Please design the front closure of a robot wrist's gear room. It also carries the front bearing of the hollow torch spindle.

Datum: the wrist body's front face on the spindle axis, forward positive. The body has an 82 H7 bore and six M4 threads on a 90 circle. The face is 100 mm across with a lobe of 18 mm radius centred 47 mm from the axis, midway between two screws; a 28 mm hole in the lobe must be shut too. Gears end at −6.

The bearing is 60 × 78 × 10, from −3 to +7, with a 0.5 mm shim in front of it to set preload. A 60 × 74 × 5 lip seal keeps the grease in. An 88 mm torch mount turns with the spindle from +17 on. A dot on its side marks the spindle's zero, and the cap's front needs one to match, 47 mm from the axis and 129° anticlockwise from the lobe, seen from the front.

Load on the bearing: 95 N static, 300 N in motion. Spatter lands on the front. Annual need: 1,200.

The cap is a flat outline with round steps, so it is milled from 6061 plate and painted; a casting would need machining on the same faces anyway.

The plate part is 15 mm thick, which leaves 2 mm to the turning torch mount. Its outline follows the body's face, lobe included, and so shuts the pinion's hole; liquid gasket on the face keeps the grease in. A spigot of 81.92 mm, 3 mm long, centres it in the 82 mm bore and stays 3 mm clear of the gears.

Spigot and bearing seat are cut in one clamping, because any error between them would tilt the spindle and add to the spigot's play, which already lets the bearing lie up to 0.06 mm off centre. The gear mesh is therefore set with the cap on, by the pinion's eccentric bush, whose screw is reached from outside. The seat is 78.02 mm, so the outer ring slides, and 10.5 deep for bearing and shim. The seal goes in from the front, 5 mm deep. A 2.5 mm web is left between the two, and the shim bears on it.

Six M4 screws are sunk 4.5 mm, so no head stands toward the mount.

The part in OpenSCAD (millimetres):

```openscad
// Wrist cap. Z runs forward along the spindle's axis, T; the origin lies on the
// wrist's bend axis, B, and the brief's datum is at (0, 30, 165).

$fn = 180;
EPS = 0.01;

WRIST_OFFSET = 30;  // T axis beside B
SPINDLE = [0, WRIST_OFFSET];  // T axis on the wrist
LEAD_IN = 0.6;
MILLED_PLAY = 0.08;
RING_PLAY = 0.02;
CLEAR_M4 = 4.5;

function polar(centre, r, angle) = centre + r * [cos(angle), sin(angle)];
function bearing_to(start, end) = atan2(end.y - start.y, end.x - start.x);
function ring(centre, d, count, start = 0) =
    [for (k = [0 : count - 1]) polar(centre, d / 2, start + 360 * k / count)];

MODULE = 1;
PINION_TEETH = 18;
SPINDLE_TEETH = 76;
MESH_SET = 0.04;
ECCENTRIC = 0.5;
WITNESS = 3;
BARREL_R = 50;
BARREL_FRONT = 165;
TRANSFER = [sqrt(pow(MODULE * (PINION_TEETH + SPINDLE_TEETH) / 2 - MESH_SET, 2) - pow(WRIST_OFFSET, 2)), 0];
MESH = bearing_to(SPINDLE, TRANSFER);
BUSH = polar(TRANSFER, ECCENTRIC, MESH + 90);
PINION_HOUSING_R = 18;
GEAR_ROOM = 82;
FRONT_BEARING_X = 162;
SPINDLE_SHIM = 0.5;  // peeled to set the bearings' preload
CAP_FRONT = 180;
CAP_SCREWS = ring(SPINDLE, 90, 6, -10);

SEAL_D = 74;
SEAL_W = 5;

module cap_outline() {
    hull() {
        translate([0.1, WRIST_OFFSET + 0.1]) circle(BARREL_R);
        translate([-0.1, WRIST_OFFSET - 0.1]) circle(BARREL_R);
        translate(BUSH) circle(PINION_HOUSING_R);
    }
}

// A round seat with a lead-in, sunk along +Z from the origin.
module fit_bore(d, depth) {
    r = d / 2;
    rotate_extrude()
        polygon([
            [0, -EPS],
            [r + LEAD_IN + EPS, -EPS],
            [r, LEAD_IN],
            [r, depth],
            [0, depth]
        ]);
}

// A drilled dot with a conical end, sunk along -Z from the origin.
module witness_dot(depth = 0.5, over = 1) {
    r = WITNESS / 2;
    rotate_extrude()
        polygon([
            [0, -depth - 0.6 * r],
            [r, -depth],
            [r, over],
            [0, over]
        ]);
}

module blank() {
    translate([0, 0, BARREL_FRONT])
        linear_extrude(CAP_FRONT - BARREL_FRONT)
            cap_outline();
    translate([SPINDLE.x, SPINDLE.y, FRONT_BEARING_X])
        cylinder(d = GEAR_ROOM - MILLED_PLAY, h = BARREL_FRONT - FRONT_BEARING_X + EPS);
}

difference() {
    blank();

    // spindle way
    translate([SPINDLE.x, SPINDLE.y, FRONT_BEARING_X])
        cylinder(d = 71.5, h = CAP_FRONT - FRONT_BEARING_X + 0.5);

    // bearing seat
    translate([SPINDLE.x, SPINDLE.y, FRONT_BEARING_X])
        fit_bore(78 + RING_PLAY, 10 + SPINDLE_SHIM);

    // seal seat
    translate([SPINDLE.x, SPINDLE.y, CAP_FRONT])
        mirror([0, 0, 1])
            fit_bore(SEAL_D, SEAL_W);

    for (centre = CAP_SCREWS) {
        // screw holes
        translate([centre.x, centre.y, BARREL_FRONT - EPS])
            cylinder(d = CLEAR_M4, h = CAP_FRONT - BARREL_FRONT, $fn = 96);

        // counterbores
        translate([centre.x, centre.y, CAP_FRONT - 4.5])
            cylinder(d = 7.6, h = 4.5 + EPS, $fn = 96);
    }

    // witness dot
    translate([SPINDLE.x, SPINDLE.y + BARREL_R - 3, CAP_FRONT])
        witness_dot($fn = 96);
}
```
